- A carrying and dragging grip for a jack of about 28.5 kg; one sits on each side of its steel base plate, so 3,000 are needed a year.
- It stands on a flat strip of the plate's top, 22 mm wide, between a rib and the plate's edge. The strip offers about 120 mm of length.
- Gloved fingers must pass through: an opening at least 40 mm high and 60 mm wide.
- One grip may take the whole jack, 280 N, and twice that in a jerk.
- It gets knocked against machines and floors, in wet and dust.

A hoop of round bar gives the hand a smooth hold and needs only two small feet on the narrow strip. The bar is 9.5 mm mild steel S235, which bends cold and welds easily.

Treated as a simple beam 97 mm long, the top bears 560 N × 97 / 4 = 13.6 Nm in a jerk. On 84.8 mm³ that is 160 MPa, below the steel's 235.

The feet stand 75 mm apart and the legs lean outwards by 12°, so the opening widens from about 65 mm at the plate towards the hand. The top's centreline is 51 mm up, which leaves 46 mm beneath it. Both bends have the same 15 mm centreline radius, so one bending tool makes them.

The bar is bent with 2 mm to spare at each end. The feet are then milled flat together, so the leaning legs sit on the plate without a gap for the weld.

The model, in CadQuery:

```python
"""Base grip. Its feet are faced to stand flat on the base."""

from math import cos, radians, sin, tan
import cadquery as cq

GRIP_D = 9.525
GRIP_R = 15
GRIP_FEET = 75
GRIP_H = 51
GRIP_SPLAY = 12
STOCK = 2

splay = radians(GRIP_SPLAY)
foot_x = GRIP_FEET / 2 - STOCK * tan(splay)
corner_x = GRIP_FEET / 2 + GRIP_H * tan(splay)

# distance from each corner to the ends of its bend
setback = GRIP_R * tan(radians(90 + GRIP_SPLAY) / 2)
bend_x = corner_x - setback * sin(splay)
bend_z = GRIP_H - setback * cos(splay)

grip_path = (
    cq.Workplane("XZ")
    .moveTo(-foot_x, -STOCK)
    .lineTo(-bend_x, bend_z)
    .tangentArcPoint((-corner_x + setback, GRIP_H), relative=False)
    .lineTo(corner_x - setback, GRIP_H)
    .tangentArcPoint((bend_x, bend_z), relative=False)
    .lineTo(foot_x, -STOCK)
    .wire()
)

foot_plane = cq.Plane(
    origin=(-foot_x, 0, -STOCK),
    xDir=(0, 1, 0),
    normal=(-sin(splay), 0, cos(splay)),
)
grip = cq.Workplane(foot_plane).circle(GRIP_D / 2).sweep(grip_path)

# face the feet flat at z = 0
below = (
    cq.Workplane("XY")
    .workplane(offset=-2 * STOCK)
    .box(2 * GRIP_FEET, 2 * GRIP_D, 2 * STOCK, centered=(True, True, False))
)

result = grip.cut(below)
```
